Condensate from the evaporator must never reach the telecom cabinet, even with the unit 3° out of level sideways and its drain blocked. Design the pan body; separate blanks will close its ends.

Datum: x from case middle, y outwards from inner face, z up from flange edge.

- Fins: x -167 to 183, front face y 11.6, lower edge z 242. Drops fall off the front. End plates stand just outside the fins.
- Partition: leans 11°, y 55.7 at z 217, 64.8 at z 264. 4 mm rivets at x -140, 8 and 156, z 256.
- Inner panel: back face y 1, grille from z 255.5 up. Foam 4 mm thick on a rib, from y 1.8, z 225.5 to 245.5, needs 30% squeeze.
- Drain at x 160 and overflow standpipe at x 0, both 10 mm tubes at y 18, joined watertight. The standpipe's mouth is at z 230.
- Side linings: x ±217.

Always wet. 3,000 yearly.

The rim's height comes from the worst case. With the drain blocked, water rises to the standpipe's mouth, 12 mm above the floor. At 3° the low end stands 213 x tan 3° = 11 mm deeper, so 23 mm. The rim is 27 mm above the floor.

I fold the pan from 1.0 mm stainless steel 304. It is always wet, and its ends and tubes are welded on, where a zinc coat would burn away; it is passivated after welding.

The body is 426 mm long, which leaves room for the end blanks. Its back leans 11° and lies flat on the partition for the three rivets. The front stands at y 4.6, where it squeezes the foam to 2.8 mm and leaves a 6 mm gap for drops in front of the fins.

Between the end plates the front goes on up as a splash lip, leaning 20° towards the panel. It ends just under the grille, so drops thrown forward land on it and run back. Two 10.1 mm holes take the tubes.

The part in OpenSCAD (millimetres):

```openscad
// Drain pan. Between the coil's end plates its front rises to the grille's lowest edge, and leans out to the panel.

$fn = 96;

SHEET = 1.0;
RIVET_HOLE = 4.1;
SUPPLY_AT = [8, 332.5];
RIB_DEPTH = 0.8;
COIL_SEAL = 4;
FOAM_SQUEEZE = 0.3;
WALL_Y = 99;
KNEE_Z = 440;
SLOPE_ANGLE = 11;
FIN_PITCH = 2;
PACK_FINS = 25;
PACKS = 7;
COIL_LENGTH = PACKS * PACK_FINS * FIN_PITCH;
EVAPORATOR_LIP = SHEET + COIL_SEAL * (1 - FOAM_SQUEEZE);
PAN_FRONT = EVAPORATOR_LIP + RIB_DEPTH;  // the pan stands behind the panel's rib
PAN_X = 213;  // it holds its water at a tilt of 3 degrees
PAN_FLOOR = 217;
PAN_RIM = 245;
PAN_BACK = 264;
SPLASH_ROOT = PAN_RIM + 2;
SPLASH_LIP = 8;
SPLASH_LEAN = 20;
PAN_RIVET_X = [-140, 8, 156];
PAN_RIVET_Z = 256;
DRAIN_X = 160;
DRAIN_Y = 18;
OVERFLOW_X = 0;
OUTLET_X = [DRAIN_X, OVERFLOW_X];
SPIGOT = 10;

function wall_y(z) = WALL_Y - (KNEE_Z - z) * tan(SLOPE_ANGLE);

function unit(v) = v / norm(v);

// The arc of radius r that rounds corner p between its neighbours a and b.
function rounded(a, p, b, r) =
    let (
        u = unit(a - p),
        v = unit(b - p),
        angle = acos(u * v),
        centre = p + unit(u + v) * r / sin(angle / 2),
        start = p + u * r / tan(angle / 2) - centre,
        from = atan2(start[1], start[0]),
        sweep = sign(cross(p - a, b - p)) * (180 - angle),
        steps = ceil($fn * abs(sweep) / 360)
    )
    [for (i = [0 : steps]) let (w = from + sweep * i / steps) centre + r * [cos(w), sin(w)]];

// The section of a folded sheet. The points run along one face, with the metal on their left.
module folded(face, t = SHEET) {
    last = len(face) - 1;
    ways = [for (i = [0 : last - 1]) unit(face[i + 1] - face[i])];
    lefts = [for (w = ways) [-w[1], w[0]]];
    other = [for (i = [0 : last])
        let (a = lefts[max(i - 1, 0)], b = lefts[min(i, last - 1)])
        face[i] + (a + b) * (t / (1 + a * b))];
    bends = [for (k = [1 : 1 : last - 1]) k];

    polygon(concat(
        [face[0]],
        [for (k = bends)
            let (r = cross(ways[k - 1], ways[k]) > 0 ? 2 * t : t)
            each rounded(face[k - 1], face[k], face[k + 1], r)],
        [face[last], other[last]],
        [for (i = bends)
            let (k = last - i, r = cross(ways[k - 1], ways[k]) > 0 ? t : 2 * t)
            each rounded(other[k + 1], other[k], other[k - 1], r)],
        [other[0]]
    ));
}

// A folded sheet of section (y, z) from x0 to x1.
module fold_x(points, x0, x1, t = SHEET) {
    translate([x0, 0, 0])
        rotate([90, 0, 90])
            linear_extrude(height = x1 - x0)
                folded(points, t);
}

module pierce(d, reach = 3) {
    cylinder(d = d, h = 2 * reach, center = true);
}

half = COIL_LENGTH / 2 - SHEET;
root = [PAN_FRONT, SPLASH_ROOT];

difference() {
    union() {
        fold_x([
            [PAN_FRONT, PAN_RIM],
            [PAN_FRONT, PAN_FLOOR],
            [wall_y(PAN_FLOOR), PAN_FLOOR],
            [wall_y(PAN_BACK), PAN_BACK]
        ], -PAN_X, PAN_X);

        // the splash lip runs down into the pan's front, to join it
        fold_x([
            root + SPLASH_LIP * [-sin(SPLASH_LEAN), cos(SPLASH_LEAN)],
            root,
            [PAN_FRONT, PAN_RIM - SHEET]
        ], SUPPLY_AT[0] - half, SUPPLY_AT[0] + half);
    }

    for (x = PAN_RIVET_X)
        translate([x, wall_y(PAN_RIVET_Z), PAN_RIVET_Z])
            rotate([90 - SLOPE_ANGLE, 0, 0])
                pierce(RIVET_HOLE);

    for (x = OUTLET_X)
        translate([x, DRAIN_Y, PAN_FLOOR])
            pierce(SPIGOT + 0.1);
}
```
